This shaft carries one driven wheel of a pipe crawler and brings it its torque. Measure from the inner face of the drive gear, outward. The gear has a 15 bore with a 5 mm keyway and fills 0 to 12. Two 6002 bearings (15 bore) sit at 12 to 21 and 28.7 to 37.7. A 15 mm lip seal runs at 38.3 to 45.3, with sewage and grit outside it. The wheel hub, 15 bore and 5 mm keyway, fills 47 to 66, and an M6 screw in the shaft's outer end holds it through a 3 mm cap, which is screwed to the hub and seats on the shaft's end. A motor passes the inner end, so nothing may reach beyond -3. Worst case, the wheel takes 17 N m, 125 N of weight at 66, and 120 N sideways at the tyre's radius of 115. The gear must not wander inward. We need 600 a year.

The seal decides the material: grit under its lip cuts a soft shaft, so I turn the axle from 420 stainless, harden it and grind it. At 15 mm the 17 N m gives 26 MPa in torsion, before the keyseats raise it, and weight and side force bend it with 125 x 33 + 120 x 115 = 17,900 N mm, or 54 MPa, so the bore sizes already given are strong enough.

A 19 mm collar, 7.7 wide, spaces the two bearings, whose seats are 15.01 for a light press. The gear lies between the inner bearing and a circlip in a 14.3 groove. Its keyseat is open at the shaft's end and runs out past the gear, so a square-ended key bears over all 12 mm: 17 N m / 7.5 mm = 2.3 kN, about 95 MPa on its 2 mm height. The hub's keyseat starts at 48.5, clear of the seal track. An M6 thread 11 deep takes the wheel's screw. The inner end stops at -2.4.

The model, in FreeCAD:

```python
"""Wheel axle. z runs outward from the crawler's middle plane; the inner face of the drive gear lies at z = 26."""

import FreeCAD as App
import Part
from FreeCAD import Vector

PITCH = {1.6: 0.35, 2: 0.4, 2.5: 0.45, 3: 0.5, 4: 0.7, 5: 0.8, 6: 1, 8: 1.25}
K6 = 0.01
TRACK = 184
WHEEL_Y = TRACK / 2
GEAR_Y = 26
AXLE_D = 15
AXLE_END = 23.6
COLLAR_D = 19
BEARING_Y = 38
HOUSING_SEAT_Y = 64
END_FLOAT = 0.3  # of a wheel axle's bearings between the shoulders of body and housing
OUTER_BEARING_Y = HOUSING_SEAT_Y - END_FLOAT - 9
KEY_W = 5
KEY_SHAFT = 3
HUB_KEY = (82.5, 16)
GEAR_KEYSEAT = (30, 21)


def tap(at, out, d, deep):
    """The cutter of a blind thread, which has two pitches of core hole under it."""
    down = -out
    thread = Part.makeCylinder(d / 2, deep, at, down)
    core = Part.makeCylinder((d - PITCH[d]) / 2, 2 * PITCH[d], at + down * deep, down)
    return thread.fuse(core)


def corners(points):
    """Diameter and length pairs as points in the xz plane; a third number is a chamfer at that corner."""
    out = []
    for before, p, after in zip([points[-1], *points], points, [*points[1:], points[0]]):
        here = Vector(p[0] / 2, 0, p[1])
        if len(p) > 2:
            for q in (before, after):
                out.append(here + (Vector(q[0] / 2, 0, q[1]) - here).normalize() * p[2])
        else:
            out.append(here)
    return out


def half_section(points):
    """The face that is revolved about z."""
    outline = corners(points)
    return Part.Face(Part.makePolygon(outline + [outline[0]]))


def groove(d, z, floor, width):
    """The four corners of a groove in a turned outline, from z on."""
    return [(d, z), (floor, z), (floor, z + width), (d, z + width)]


def keyseat(middle, length, d=AXLE_D):
    """The keyway of a shaft along z, on its +x side."""
    x = d / 2 - KEY_SHAFT
    r = KEY_W / 2
    low = middle - length / 2 + r
    high = middle + length / 2 - r
    a, b = Vector(x, -r, low), Vector(x, r, low)
    c, e = Vector(x, r, high), Vector(x, -r, high)
    wire = Part.Wire([
        Part.Arc(a, Vector(x, 0, low - r), b).toShape(),
        Part.LineSegment(b, c).toShape(),
        Part.Arc(c, Vector(x, 0, high + r), e).toShape(),
        Part.LineSegment(e, a).toShape(),
    ])
    return Part.Face(wire)


CLIP_15 = groove(AXLE_D, GEAR_Y - 1.1, 14.3, 1.1)  # DIN 471
WHEEL_AXLE_HOLES = [tap(Vector(0, 0, WHEEL_Y), Vector(0, 0, 1), 6, 11)]

tight = AXLE_D + K6  # under the two 6002
axle = half_section([
    (0, AXLE_END), (AXLE_D, AXLE_END, 0.3), *CLIP_15,
    (AXLE_D, BEARING_Y), (tight, BEARING_Y), (tight, BEARING_Y + 9), (COLLAR_D, BEARING_Y + 9, 0.3),
    (COLLAR_D, OUTER_BEARING_Y, 0.3), (tight, OUTER_BEARING_Y), (tight, OUTER_BEARING_Y + 9),
    (AXLE_D, OUTER_BEARING_Y + 9), (AXLE_D, WHEEL_Y, 0.8), (0, WHEEL_Y),
]).revolve(Vector(0, 0, 0), Vector(0, 0, 1), 360)
for key in (GEAR_KEYSEAT, HUB_KEY):
    axle = axle.cut(keyseat(*key).extrude(Vector(AXLE_D, 0, 0)))
for hole in WHEEL_AXLE_HOLES:
    axle = axle.cut(hole)

result = axle
Part.show(result)
```
